A swinging claw that grips sheet-metal shells has two curved ribs, 540 mm apart between their inner faces and 35 mm deep. Straight crosspieces join the ribs near the tip and carry the rubber that touches the shell. Design the crosspiece. Two rubber channels are bonded to it, each 240 mm long and 20 mm wide inside, with their middles 135 mm either side of its centre. At every grip the shell presses on the rubber with up to 900 N, spread along both channels. The ends are welded to the steel ribs all round and then painted. The claw has to stay light, because it swings and is lifted with each shell. It works indoors among oily sheet, and 48 pieces are made a year.

The rubber channels settle the outside at 20 mm square; what's left to choose is solid or hollow. A tube of 20 x 20 x 2 mm S235 has a section modulus of about 690 mm³. With 900 N spread over 540 mm and the ends taken as hinged, the bending is 900 × 540 / 8 = 61 N m, or 88 MPa in the whole tube. The vent hole lies in the stretched wall just where the bending is greatest. It leaves about 560 mm³ there, so the stress is 108 MPa, still under half of the 235 MPa at which S235 yields. The welded ends bring the middle lower still, so a solid bar would only add weight.

The tube is sawn square to 540 mm to fit between the ribs. Welding closes both ends, so a 5 mm hole in one wall lets the hot gas out. It is at mid-length, in the wall that faces away from the shell, where it doesn't open under the rubber.

The model, in build123d:

```python
"""Claw bar."""

from build123d import *

X, Y, Z = Vector(1, 0, 0), Vector(0, 1, 0), Vector(0, 0, 1)
UNDER_TOP = (Align.CENTER, Align.CENTER, Align.MAX)
FRAME_TUBE = 40
SIDE_Y = 290
INNER_Y = SIDE_Y - FRAME_TUBE / 2
BAR = 20
BAR_WALL = 2


def at(x, y, z, way=Z, across=None):
    """A place whose own z points along way and whose own x along across."""
    return Plane((x, y, z), x_dir=across or (Y if abs(way.X) > 0.9 else X), z_dir=way).location


def drill(places, d, depth=None):
    """Holes right through, or to a depth from each place."""
    with Locations(*places):
        if depth:
            Cylinder(d / 2, depth, align=UNDER_TOP, mode=Mode.SUBTRACT)
        else:
            Hole(d / 2)


def tube_section(w, h, wall, plane=Plane.XY):
    """Cold-formed hollow section, EN 10219: the corners are two walls in radius."""
    with BuildSketch(plane) as sketch:
        RectangleRounded(w, h, 2 * wall)
        RectangleRounded(w - 2 * wall, h - 2 * wall, wall, mode=Mode.SUBTRACT)
    return sketch.sketch


with BuildPart() as bar:
    extrude(tube_section(BAR, BAR, BAR_WALL), INNER_Y, both=True)
    drill([at(BAR / 2, 0, 0, X)], 5, BAR_WALL)  # vent

result = bar.part
```
